Each leg of a motion platform turns freely about an upright spindle at its foot. Design the housing that holds the spindle's bearings in the base plate. Heights are from the plate's top, negative downwards.

- Plate: 15 mm thick, with a 104 mm hole on the spindle's axis and six 9 mm holes on a 124 mm circle.
- Bearings: two angular contact, 25 × 52 × 15 mm. The upper one's top face is at −13 mm and the lower one's bottom face at −47 mm.
- A nut below, 38 mm across, draws the two inner rings together to set the preload.
- The spindle has a 98 mm flange whose underside is at −10 mm, and a 31 mm neck below it.
- Load: 6.7 kN along the leg, taken at 30° of lean, acting at +62 mm.
- The floor may come as near as −65 mm.
- Needed: 180 a year.

The bearings sit lower than the plate, so the housing hangs beneath it. A leg's downward push then pulls on the screws: 6.7 kN × cos 30° / 6 is about 1 kN each, before the tipping moment. That favours steel threads, so the part is turned from C45. Six tapped M8 holes go through a flange 140 mm across and 12 mm thick, and the screws come from above.

A 103.4 mm shoulder rises 3 mm into the plate's hole and centres the housing within 0.3 mm a side. It stops at −12 mm, 2 mm short of the spindle's flange.

Inside, a land 4 mm thick and 45 mm in bore stands between two 52 mm seats. The nut pulls the inner rings together while this land holds the outer rings apart, which gives the preload. Round the lower bearing the hub is 68 mm across, so its wall is 8 mm. It ends at −47 mm, well clear of the floor.

CAD program (CadQuery, mm):

```python
"""Swivel housing."""

import cadquery as cq

BASE_T = 15
SWIVEL_HOLE, SWIVEL_D, SWIVEL_PCD, SWIVEL_SCREWS = 104, 140, 124, 6
SWIVEL_FLANGE, SWIVEL_HUB, SWIVEL_PILOT = 12, 68, 3
BIG_BEARING = (25, 52, 15)  # 7205: bore, outside, width
SWIVEL_BEARINGS, SWIVEL_LAND = (-28, -47), 45


def half_section(points):
    """The sketch of a turned shape, from (diameter, z)."""
    return cq.Workplane("XZ").polyline([(d / 2, z) for d, z in points]).close()


top, under, foot = SWIVEL_PILOT - BASE_T, -BASE_T - SWIVEL_FLANGE, SWIVEL_BEARINGS[1]
seat, pilot, land = BIG_BEARING[1], SWIVEL_HOLE - 0.6, foot + BIG_BEARING[2]
housing = half_section([
    (seat + 1, top), (pilot - 2, top), (pilot, top - 1), (pilot, -BASE_T), (SWIVEL_D - 1, -BASE_T), (SWIVEL_D, -BASE_T - 0.5),
    (SWIVEL_D, under + 0.5), (SWIVEL_D - 1, under), (SWIVEL_HUB + 6, under), (SWIVEL_HUB, under - 3), (SWIVEL_HUB, foot + 1), (SWIVEL_HUB - 2, foot),
    (seat + 1, foot), (seat, foot + 0.5), (seat, land), (SWIVEL_LAND, land), (SWIVEL_LAND, SWIVEL_BEARINGS[0]), (seat, SWIVEL_BEARINGS[0]), (seat, top - 0.5),
]).revolve(360, (0, 0), (0, 1))
housing = (
    housing.copyWorkplane(cq.Workplane("XY"))
    .polarArray(SWIVEL_PCD / 2, 30, 360, SWIVEL_SCREWS)
    .hole(8)  # M8
)

result = housing
```
